A swashplate tilts a drone's lower rotor hub. Design its turning ring, which spins with the rotor at up to 4,000 rpm and tilts 10° each way with the fixed ring inside it.

Datum: centre of the bearing between the two rings, z up. The bearing is 30 × 37 × 4 mm, central; yours is the outer ring, and the inner one reaches radius 16.3. A pitch link drives the ring round through one ball joint, centred at radius 30 and z = 0. The ball stands 5 mm off its seat, and an M2 screw through it reaches inward to radius 20.3.

Ball joints on the fixed ring come up to z = −4.5 outside radius 24, and you must pass over them. With both servos stalled, the link pushes or pulls with 42 N along z. Rain gets in. 300 a year.

At 4,000 rpm I want this ring light and balanced. It is milled from 7075 plate, with a wall of only 2.5 mm round the bearing.

So thin a ring would go out of round under a press fit. The seat is therefore bored 0.03 mm over the bearing and bonded. A lip above the bearing, 35 mm inside, sets its height and clears the inner ring by 1.2 mm.

An arm 7 mm wide reaches radius 25, where the ball's stand-off seats. It is tapped M2 right through to the bearing seat; the screw ends 1.8 mm short of the bearing. A second arm opposite is the same, tapped hole included. Fillets of 3.5 mm lead both into the ring.

Left plain, the second arm would balance only the first one's own weight, not the joint on it. The steel ball and its screw weigh 0.9 g at radius 29, or 26 g mm; less 1 g mm for the metal tapped away, 25 g mm would be left, which pulls outward with 4.4 N at 4,000 rpm. The second arm therefore carries the same ball and M2 × 12 screw, without a link. They add 0.9 g, and assembly needs one more of each. What the link adds is left to the balancing of the whole rotor.

The ring runs from z = −3 to 3.5, which leaves 1.5 mm over the fixed ring's joints.

The part in CadQuery (millimetres):

```python
"""Swash rotor."""

import cadquery as cq

LINK_Y = 30
SWASH_BEARING_R = 18.5
SWASH_BEARING_W = 4
BOND = 0.015  # room for retaining compound: these thin rings would not bear a press fit
STAND_OFF = 5

SWASH_ROTOR_BOTTOM, SWASH_ROTOR_TOP = -3, 3.5
SWASH_ROTOR_HEIGHT = SWASH_ROTOR_TOP - SWASH_ROTOR_BOTTOM


def swash_rotor_outline():
    base = cq.Workplane("XY", origin=(0, 0, SWASH_ROTOR_BOTTOM))
    arms = base.rect(7, 2 * (LINK_Y - STAND_OFF)).extrude(SWASH_ROTOR_HEIGHT)
    inner_corners = cq.selectors.BoxSelector(
        (-4, -SWASH_BEARING_R - 3, SWASH_ROTOR_BOTTOM), (4, SWASH_BEARING_R + 3, SWASH_ROTOR_TOP)
    )
    return (
        base.circle(SWASH_BEARING_R + 2.5)
        .extrude(SWASH_ROTOR_HEIGHT)
        .union(arms)
        .edges("|Z")
        .edges(inner_corners)
        .fillet(3.5)
    )


# the bearing's seat, open below, with a lip above it
ring = (
    swash_rotor_outline()
    .faces(">Z")
    .workplane(origin=(0, 0, 0))
    .hole(2 * (SWASH_BEARING_R - 1))
    .faces("<Z")
    .workplane(origin=(0, 0, 0))
    .hole(2 * (SWASH_BEARING_R + BOND), SWASH_BEARING_W / 2 - SWASH_ROTOR_BOTTOM)
)
ring = (
    ring.faces("<Z")
    .edges("%CIRCLE")
    .edges(cq.selectors.NearestToPointSelector((0, 0, SWASH_ROTOR_BOTTOM)))
    .chamfer(0.4)
)
ring = (
    ring.faces(">Z")
    .edges("%CIRCLE")
    .edges(cq.selectors.NearestToPointSelector((0, 0, SWASH_ROTOR_TOP)))
    .chamfer(0.3)
)

# for the link's ball, and for one that balances it
pin_holes = cq.Workplane("XZ").circle(1).extrude(LINK_Y, both=True)

result = ring.cut(pin_holes)
```
